A spring pocket in an aluminium end plate needs a removable cap. The cap holds the spring and stops a collar on the piston rod.

Depths are from the plate's front face. The hole has an M20 × 1 thread, 10 mm deep, then runs on at 19 mm diameter to a shoulder at 12 mm, where it narrows to 17.5 mm. The spring is 15 mm outside and pushes with 10 to 15 N. The collar's end, 12.8 mm across with a stop ring from 11.1 to 12.2 mm, rests at 15 mm and must be stopped after moving 10 mm forward. It then presses with 344 N.

Tools bolt flat on the front face, so nothing may stand out. The pocket must breathe as the rod moves. The 12 mm rod comes in through a 13 mm hole in the pocket's floor, which is open to the air behind the plate once the rod moves forward. Service staff will take the cap out with an ordinary key. A magnet works deeper in the pocket. Quantity 3,000 a year.

The collar must stop at 5 mm depth, so that is where the cap's floor lies. The cap is 10 mm long and seats on the 12 mm shoulder, which fixes this depth however hard it is tightened. Its outer face ends 2 mm below the plate.

The floor is 3 mm thick. An 8 mm hexagon goes right through it: this takes the key, lets air in and out while no tool covers it, and leaves solid metal under the collar's ring. Under a flat tool the pocket breathes through the gap round the rod instead, which is at least π/4 × (13² − 12²) = 20 mm². A 16 mm bore, 7 mm deep, guides the end of the spring and gives the collar room.

The thread covers the outer 6.5 mm. Beyond it, an 18.6 mm nose clears the 19 mm hole and reaches the shoulder. I turn the cap from 303 stainless, which hardly disturbs the magnet, and broach the hexagon.

The part in CadQuery (millimetres):

```python
"""Buffer cap. z = 0 is its outer face; the key socket also vents the spring pocket, unless a tool covers it."""

import math
import cadquery as cq

CAP_TAP_D = 20  # thread
CAP_L, CAP_THREAD_L, CAP_NOSE_D, CAP_FLOOR, CAP_POCKET_D, CAP_KEY = 10, 6.5, 18.6, 3, 16, 8


def revolved(points):
    """A round piece about z, from the (diameter, z) corners of its half section."""
    return (
        cq.Workplane("XZ")
        .polyline([(d / 2, z) for d, z in points])
        .close()
        .revolve(360, (0, 0, 0), (0, 1, 0))
    )


def hex_socket(across, z, depth):
    r = across / math.sqrt(3)  # to a corner
    corners = [(r, 0), (r / 2, across / 2), (-r / 2, across / 2), (-r, 0), (-r / 2, -across / 2), (r / 2, -across / 2)]
    return cq.Workplane("XY", origin=(0, 0, z)).polyline(corners).close().extrude(-depth)


lead = (CAP_TAP_D - CAP_NOSE_D) / 2
cap = revolved([
    (0, 0), (CAP_NOSE_D, 0), (CAP_TAP_D, lead), (CAP_TAP_D, CAP_THREAD_L - lead), (CAP_NOSE_D, CAP_THREAD_L), (CAP_NOSE_D, CAP_L), (CAP_POCKET_D, CAP_L), (CAP_POCKET_D, CAP_FLOOR), (0, CAP_FLOOR)])
cap = cap.cut(hex_socket(CAP_KEY, CAP_FLOOR, CAP_FLOOR))

result = cap
```
